Design the joint between a drone's landing leg and its skid. There are four on each aircraft, so 2,000 a year.

Measure from the skid's axis, with y up the leg and x outward. The skid is a carbon tube of 12.7, square to the leg. The leg is a metal strip 3.42 thick and 15 wide, centred on x = 0, which ends at y = 16.5. A plastic pad 1.2 thick lies on its inner face. Leg and pad have holes for M2.5 screws at y = 23.5 and 35.

A hard landing pushes up through the joint with 115 N, and the skid must neither turn nor slide. Skids get broken, so a workshop must be able to change one with a hex key. Carbon tubes vary a little in diameter, and the grip has to hold on the thinnest. Expect mud and rain.

One piece does both jobs: a split ring round the tube, and two cheeks that take leg and pad between them. The outline is milled from 6061, 11.5 wide, with all screws from the outside.

The ring is 16.4 across with a wall of about 1.9. Its bore is 0.08 under the tube's size, so it is sprung on and already grips a thin tube before the cheeks close on the leg. A screw 11.5 above the axis then pulls the 2.4 slit together, and it clears the tube. Chamfers at the bore's mouths help the tube in.

The slot above is 4.6 wide, the sum of leg and pad. Two further screws pass through both, so the landing load does not rely on friction. The threads are in the inner cheek, which is 3.1 thick; the outer one, 2.5, takes the heads. Anodising suits the wet.

CAD program (build123d, mm):

```python
"""Foot bracket."""

from build123d import *

BOW_T = 3.42
SKID_D = 12.7
FOOT_W, FOOT_RING_D, FOOT_H, FOOT_OUT, FOOT_IN, FOOT_SLIT, LEG_END = 11.5, 16.4, 39.5, 4.2, 6, 2.4, 16.5
FOOT_CLAMP, FOOT_SCREWS, FOOT_SLOT_R = 11.5, (23.5, 35), 1.2
FOOT_BORE = SKID_D - 0.08                     # the ring is sprung over the skid, so it grips the thinnest tube before its cheeks seat on the leg
LEG_PAD_T = 1.2
LEAD_IN = 0.4
M25_CLEAR = 2.9
HANGING = (Align.CENTER, Align.CENTER, Align.MAX)


def disc(plane, d, spots=((0, 0),)):
    with BuildSketch(plane) as sketch:
        with Locations(*spots):
            Circle(d / 2)
    return sketch.sketch


def foot_blank():
    """A split ring round the skid, whose two cheeks take the leg and its pad; x is outward, y up the leg."""
    with BuildSketch() as outline:
        Circle(FOOT_RING_D / 2)
        with Locations((-FOOT_IN, 0)):
            Rectangle(FOOT_IN + FOOT_OUT, FOOT_H, align=Align.MIN)
        fillet(outline.vertices().filter_by_position(Axis.Y, 1, FOOT_RING_D), 3.3)
        fillet(outline.vertices().group_by(Axis.Y)[-1], 0.8)
    return outline.sketch


def lead_in(plane, d):
    """The chamfer at the mouth of a bore that goes down from a plane."""
    with BuildPart() as cone:
        with Locations(plane):
            Cone(d / 2 - LEAD_IN, d / 2 + LEAD_IN, 2 * LEAD_IN, align=HANGING)
    return cone.part


heights, mouths = [(v, 0) for v in (FOOT_CLAMP, *FOOT_SCREWS)], [lead_in(side.offset(FOOT_W / 2), FOOT_BORE) for side in (Plane.XY, -Plane.XY)]
with BuildPart() as bracket:
    with BuildSketch():
        add(foot_blank())
        Circle(FOOT_BORE / 2, mode=Mode.SUBTRACT)
        Rectangle(FOOT_SLIT, FOOT_H, align=(Align.CENTER, Align.MIN), mode=Mode.SUBTRACT)
        with Locations((-BOW_T / 2 - LEG_PAD_T, LEG_END - FOOT_SLOT_R)):
            RectangleRounded(BOW_T + LEG_PAD_T, FOOT_H, FOOT_SLOT_R, align=Align.MIN, mode=Mode.SUBTRACT)
    extrude(amount=FOOT_W / 2, both=True)
    add(mouths, mode=Mode.SUBTRACT)
    extrude(disc(Plane.YZ, M25_CLEAR, heights), FOOT_OUT, mode=Mode.SUBTRACT)
    extrude(disc(Plane.YZ, 2.5, heights), -FOOT_IN, mode=Mode.SUBTRACT)        # tapped M2.5

result = bracket.part
```
